- Keeps two ball joints apart on a tractor's linkage pivot, so that one bolt at the end of the shaft clamps the whole row.
- The shaft is 49.95 mm across here.
- Datum: the outer face of the inner ball. The next ball's face must stand 84 mm from it.
- Both balls have flat faces, 50 mm bore and 56 mm across.
- The end bolt presses the row together with up to 120 kN. Nothing turns on this part.
- Mud, water and fertiliser.
- 20 a year, and a workshop should be able to replace it from common stock.

A ring that only carries end load is a piece of tube, sawn square to 84 mm. Turning it from bar would waste most of the metal.

I take standard 60.3 × 4.5 mm tube in S355. Its 51.3 mm bore slips over the shaft with 0.7 mm to spare all round, so it needs no machining inside. The section is π × 55.8 × 4.5 = 789 mm², and 120 kN presses it with 152 MPa.

The contact is tighter. The balls' faces end at 56 mm, so only the ring from 51.3 to 56 mm touches: 396 mm², or 303 MPa. That is still below the 355 MPa at which the steel yields, but plain S235 would be crushed. A thicker tube outside wouldn't help, as the balls' faces set the contact. The ends must be cut square, or one side of the ring takes it all.

The model, in FreeCAD:

```python
"""Link spacer."""

import FreeCAD as App
import Part
from FreeCAD import Vector

HITCH_SPAN = 683
BALL_W = 35
LINK_Y = (HITCH_SPAN + BALL_W) / 2
STABILISER_Y = 478
LINK_SPACER = (60.3, 4.5, STABILISER_Y - LINK_Y - BALL_W)


def spacer(d, wall, long):
    return Part.makeCylinder(d / 2, long).cut(Part.makeCylinder(d / 2 - wall, long))


result = spacer(*LINK_SPACER)
Part.show(result)
```
